A small night camera looks forward from a channel in a drone's nose. It needs a mount that holds it level and lets it be changed from above. Datum: the axis of the camera's two side threads, in mm.

- The camera is 19 wide and 19 high, centred on the axis. Its body reaches 7 ahead of the axis and 10 behind, and the lens goes further forward. Threads are M2, 4 deep, one in each side.
- The seat lies 12.5 below the axis. It takes two 2 mm screws, 18 behind the axis and 4.5 to either side of the centre.
- A low rib supports the mount 4 ahead of the axis, at seat height.
- The channel is 33 wide at its floor.
- Camera and mount weigh 80 g at most, and a throw gives 5 g.
- 500 pieces a year.

At 5 g the camera pulls with 0.08 × 5 × 9.81 = 3.9 N, so stiffness between the two side threads matters more than strength. A U of 1.21 mm aluminium 5052-H32, laser cut and bent twice, does it without a mould.

The cheeks stand 19 mm apart inside, the camera's own width, so the side screws clamp it without spreading the metal. They are 17 mm high, with 2.3 mm holes on the axis. An M2 × 4 screw then has 2.8 mm of thread in the camera. Outside, the U is 21.4 mm wide and leaves room for the screw heads in the channel.

The base is 32 mm long, from 9 mm ahead of the axis to 23 mm behind it. It reaches past the camera's back, so a driver gets at both seat screws from above with the camera in place. The camera hangs 1.8 mm clear of the base.

CAD program (CadQuery, mm):

```python
"""Camera bracket. Takes a 19 mm camera by its M2 side screws.

Origin on the seat, 12.5 straight below the axis of the side threads; x across, y aft, z up.
"""

import cadquery as cq

M2_CLEAR = 2.3
CAMERA = 19
BRACKET_T, BRACKET_L, BRACKET_H, BRACKET_PIVOT = 1.21, 32, 17, 12.5
BRACKET_SCREWS = ((-4.5, 18), (4.5, 18))

BRACKET_W, BRACKET_FRONT, BRACKET_ROUND = CAMERA + 2 * BRACKET_T, -9, 3

bay = (
    cq.Workplane("XY", origin=(0, BRACKET_FRONT, BRACKET_T))
    .box(CAMERA, BRACKET_L, BRACKET_H, centered=(True, False, False))
    .edges("|Y and <Z")
    .fillet(BRACKET_T)
)
screws = cq.Workplane("XY").pushPoints(BRACKET_SCREWS).circle(M2_CLEAR / 2).extrude(BRACKET_H)
pivot = cq.Workplane("YZ").center(0, BRACKET_PIVOT).circle(M2_CLEAR / 2).extrude(20, both=True)

result = (
    cq.Workplane("XY", origin=(0, BRACKET_FRONT, 0))
    .box(BRACKET_W, BRACKET_L, BRACKET_H, centered=(True, False, False))
    .edges("|Y and <Z")
    .fillet(2 * BRACKET_T)
    .cut(bay)
    .edges("|X and >Z")
    .fillet(BRACKET_ROUND)
    .cut(screws)
    .cut(pivot)
)
```
